Kicks and falls land on the front of a walking robot's lower leg, and this cover takes the scrapes; 600 a year. Measure from the knee axis, x forward and z up. The leg's beam is 30 mm wide with a flat front at x = 35, which slopes back from about z = -178 toward the ankle at z = -280. By the knee, down to z = -64, it is 66 mm wide. It has two M3 threads on its centreline, at z = -80 and -165. The knee's own cover ends at z = -31. On both sides of the beam, cranks swing a screw head forward to x = 36, between 30 and 33 mm from the centreline and anywhere from z = -70 to -170. The lower crank's head goes on down to about z = -200, drawing back as it goes. The rod eyes beside them start 35 mm out. Nothing may touch these in any position.

The guard is a shallow tray, moulded in PC-ABS with a 2.5 mm wall and drawn straight off forward with 1° of draft.

It runs from about z = -37.5, over 6 mm below the knee's cover, to -255, and its face follows the beam's slope. About 63 mm wide, it overhangs the beam on both sides below z = -64 but stays over 3 mm inside the rod eyes; toward the ankle it narrows to 40 mm.

The skirt is 5.6 mm deep. Between z = -70 and -172 that would reach the crank's screw heads, so there the rim is cut back to x = 37.5, which leaves 1.5 mm. Further down the lower head has drawn back, and the full skirt clears it by over 3 mm.

Two countersunk M3 screws hold it. Their bosses stand 6 mm from the face, 0.4 mm more than the skirt, so the guard sits on its bosses and the rim doesn't rub on the beam.

The model, in CadQuery:

```python
"""Shin guard."""

import math
import cadquery as cq

DRAFT = 1  # on moulded pieces
CLEARANCE = 3.4
HEAD = 6.72  # diameter
SHELL_WALL = 2.5
GRIP = 6
SEATS = [(0, -80), (0, -165)]


def outline(wall, inset=0):
    """The guard's rounded outline, drawn in by inset on all sides."""
    top, bottom = -37 - wall, wall - 255
    wide, narrow = 32 - wall, 20 - wall
    slant = math.atan2(wide - narrow, -175 - bottom)
    bend = -175 + inset * math.tan(slant / 2)
    narrow -= inset * (1 - math.sin(slant)) / math.cos(slant)
    wide -= inset
    top -= inset
    bottom += inset
    return (
        cq.Sketch()
        .polygon([
            (wide, top), (-wide, top), (-wide, bend),
            (-narrow, bottom), (narrow, bottom), (wide, bend), (wide, top),
        ])
        .vertices("not (>Y or <Y)")
        .fillet(80 - inset)
        .reset()
        .vertices(">Y or <Y")
        .fillet(5 - wall - inset)
        .reset()
    )


def shin_guard_body(wall):
    depth = 40
    end = outline(wall, depth * math.tan(math.radians(DRAFT)))
    body = (
        cq.Workplane("YZ", origin=(5, 0, 0))
        .placeSketch(outline(wall), end.moved(cq.Location(cq.Vector(0, 0, depth))))
        .loft(ruled=True)
    )
    return body.intersect(behind_shin(wall))


def behind_shin(depth):
    """All that lies more than this depth behind the shin guard's face."""
    return (
        cq.Workplane("XZ")
        .polyline([(-40, 0), (-40, -294), (5 - depth, -294), (41 - depth, -180), (41 - depth, 0)])
        .close()
        .extrude(70, both=True)
        .edges(cq.selectors.NearestToPointSelector((41 - depth, 0, -180)))
        .fillet(60)
    )


# room for the crank pins
crank_room = (
    cq.Workplane("XZ")
    .polyline([(30, -180), (37.5, -172), (37.5, -70), (30, -62)])
    .close()
    .extrude(70, both=True)
)

part = (
    shin_guard_body(0)
    .cut(shin_guard_body(SHELL_WALL))
    .cut(behind_shin(5.6))
    .cut(crank_room)
)

for y, z in SEATS:
    boss = cq.Solid.makeCone(8.4 / 2, 8 / 2, GRIP - 1, cq.Vector(40, y, z), cq.Vector(-1, 0, 0))
    part = part.union(cq.Workplane(obj=boss))

# Clearance holes, countersunk for the heads.
result = (
    part.copyWorkplane(cq.Workplane("YZ", origin=(41, 0, 0)))
    .pushPoints(SEATS)
    .cskHole(CLEARANCE, HEAD, 90)
)
```
